A sheet-metal shroud of about 45 kg protects the plugs behind a robot's stand. One of these carries each side of it; 600 a year.

Datum: the outer face of the shroud's 2 mm stainless side sheet, midway along its straight lower edge, which is 325 mm long. Two M12 bolts are screwed down into the floor plate 26 mm outside that face, 93 mm to the front and to the rear of the middle. Each passes a 20 mm spacer whose top lies 30 mm below the sheet's edge.

The shroud overhangs to the rear. Each side takes half its weight, 300 mm behind the middle, and 250 N from someone leaning on it 580 mm behind. The place is hosed daily, and a spanner must fit the bolts.

Taking moments about the rear bolt, (220 x 207 + 250 x 487) / 186 gives about 900 N of pull at the front. The rear spacer then carries about 1,370 N.

A stock angle of 304, 50 x 50 x 5, does the job without a bend or a gusset. It is sawn to 325, the length of the sheet's edge, and drilled twice. Its upright leg rises 50 from the spacers and so overlaps the sheet by 20, enough for a weld.

The bolts stand 21 from the upright leg, which leaves room for a socket. If about 60 mm of the flat leg shares the load, the rear bending stress is 1,370 x 21 / (60 x 5² / 6) = 115 MPa, which 304 bears.

The welded shroud is set on its spacers before the bolts go in. The holes are 13.5, so that the bolts still find their threads if a hole lies up to 0.75 out of place. The sawn ends are broken by 0.3.

The model, in FreeCAD:

```python
"""Shroud rail. The origin is on the sheet's outer face, 30 below the middle of its lower edge, level with the spacers' tops; x runs along the edge, y outward and z up."""

import FreeCAD as App
import Part
from FreeCAD import Vector

CLEAR = {3: 3.4, 4: 4.5, 5: 5.5, 6: 6.6, 8: 9, 10: 11, 12: 13.5, 16: 17.5, 20: 22}

EDGE_BREAK = 0.3
SHROUD_FRONT = -270
SHROUD_HEEL = (-595, 100)
RAIL_LEG, RAIL_T = 50, 5
RAIL_L = SHROUD_FRONT - SHROUD_HEEL[0]
FOOT_BOLT = 12
FOOT_PITCH, FOOT_OUT = 186, 26


def make_shroud_rail():
    points = [(0, 0), (RAIL_LEG, 0), (RAIL_LEG, RAIL_T), (RAIL_T, RAIL_T), (RAIL_T, RAIL_LEG), (0, RAIL_LEG), (0, 0)]
    section = Part.Face(Part.makePolygon([Vector(-RAIL_L / 2, y, z) for y, z in points]))
    rail = section.extrude(Vector(RAIL_L, 0, 0))
    ends = [e for e in rail.Edges if abs(abs(e.CenterOfMass.x) - RAIL_L / 2) < 1e-4]
    rail = rail.makeChamfer(EDGE_BREAK, ends)
    holes = [Part.makeCylinder(CLEAR[FOOT_BOLT] / 2, RAIL_T, Vector(x, FOOT_OUT, 0)) for x in (-FOOT_PITCH / 2, FOOT_PITCH / 2)]
    return rail.cut(holes)


result = make_shroud_rail()
Part.show(result)
```
